A child switches a toy robot on with this knob, which slides 3 mm sideways in a recess at the back of the head. The recess's floor is 1.4 mm thick, and its outer face is the datum. The knob passes through a slot 8.5 mm long and 5.5 mm wide. Behind it stands the lever of a bought slide switch, 2.0 mm square, whose end is level with the datum. The knob goes onto the lever before the switch is screwed in from inside. The switch's two screw posts, 4.5 mm across and 19 mm apart, stand behind the floor, one beyond each end of the slot. It needs about 2 N from a fingertip, and has to stay in when someone pulls it with 70 N; it may stand up to 5 mm out of the floor. Indoors, 100,000 a year.

A press fit on a 2 mm lever can't resist 70 N, so the floor has to hold the knob. Since it is fitted from inside, it can have a flange wider than the slot.

The flange is 10.5 × 6.5 mm and 1 mm thick. It lies 0.3 mm behind the floor, so it slides freely, and overlaps the slot by 0.5 mm along each side. At the ends of travel it leaves about 0.5 mm of the slot's end uncovered. It can't be longer, for there it also comes within 0.5 mm of a screw post (9.5 − 2.25 − 5.25 − 1.5).

The shank is 5 mm across and leaves 0.5 mm of slot beyond the 3 mm stroke. The switch's own stops therefore end the travel. The tip stands 3.9 mm out of the floor, with a rounded edge and four grooves 0.3 mm deep for grip.

A socket 1.94 mm square and 2.7 mm deep presses onto the lever. I mould the knob in ABS; it parts under the flange, and the gate is on the flange's hidden edge, on a long side, where its vestige can't reach a post.

CAD program (build123d, mm):

```python
"""Switch knob. Along z, from the flange behind the recess."""

from build123d import *

DRAFT = 1
SWITCH_FLOOR = 52.5
KNOB_SUNK = 2.7
KNOB_D, KNOB_TIP, LEVER = 5, 56.4, 2
ADD = Mode.ADD
CUT = Mode.SUBTRACT


def discs(d, *points):
    with BuildSketch() as s:
        with Locations(*[(p[0], p[1]) for p in map(tuple, points or [(0, 0)])]):
            Circle(d / 2)
    return s.sketch


def polygon(points, r=0):
    turn = sum(a[0] * b[1] - a[1] * b[0] for a, b in zip(points, [*points[1:], points[0]]))
    with BuildSketch() as s:
        Polygon(*(points if turn > 0 else points[::-1]), align=None)
        if r:
            fillet(s.vertices(), r)
    return s.sketch


def rect(x0, x1, z0, z1, r=0):
    return polygon([(x0, z0), (x1, z0), (x1, z1), (x0, z1)], r)


def slot(length, width, at=(0, 0), angle=0):
    with BuildSketch() as s:
        with Locations(at):
            SlotOverall(length, width, rotation=angle)
    return s.sketch


def draw(plane, sketch, start, end, draft, mode):
    """Extrudes a sketch from start to end along the plane's normal; it narrows by the draft."""
    return extrude([plane.offset(start) * f for f in sketch.faces()], amount=abs(end - start), dir=plane.z_dir * (end - start), taper=draft, mode=mode)


def along_z(sketch, z0, z1, draft=0, mode=ADD):
    return draw(Plane.XY, sketch, z0, z1, draft, mode)


tip = KNOB_TIP - SWITCH_FLOOR + KNOB_SUNK
with BuildPart() as p:
    along_z(slot(KNOB_D + 5.5, KNOB_D + 1.5), 0, 1, DRAFT)
    along_z(discs(KNOB_D), 1, tip, DRAFT)
    fillet(p.edges().group_by(Axis.Z)[-1], 0.9)
    for x in (-1.5, -0.5, 0.5, 1.5):
        extrude(Plane.XZ * polygon([(x, tip - 0.3), (x + 0.35, tip + 0.05), (x - 0.35, tip + 0.05)]), amount=KNOB_D, both=True, mode=CUT)
    along_z(rect(-LEVER / 2 + 0.03, LEVER / 2 - 0.03, -LEVER / 2 + 0.03, LEVER / 2 - 0.03), 0, KNOB_SUNK, mode=CUT)  # stands on the lever's end

result = p.part
```
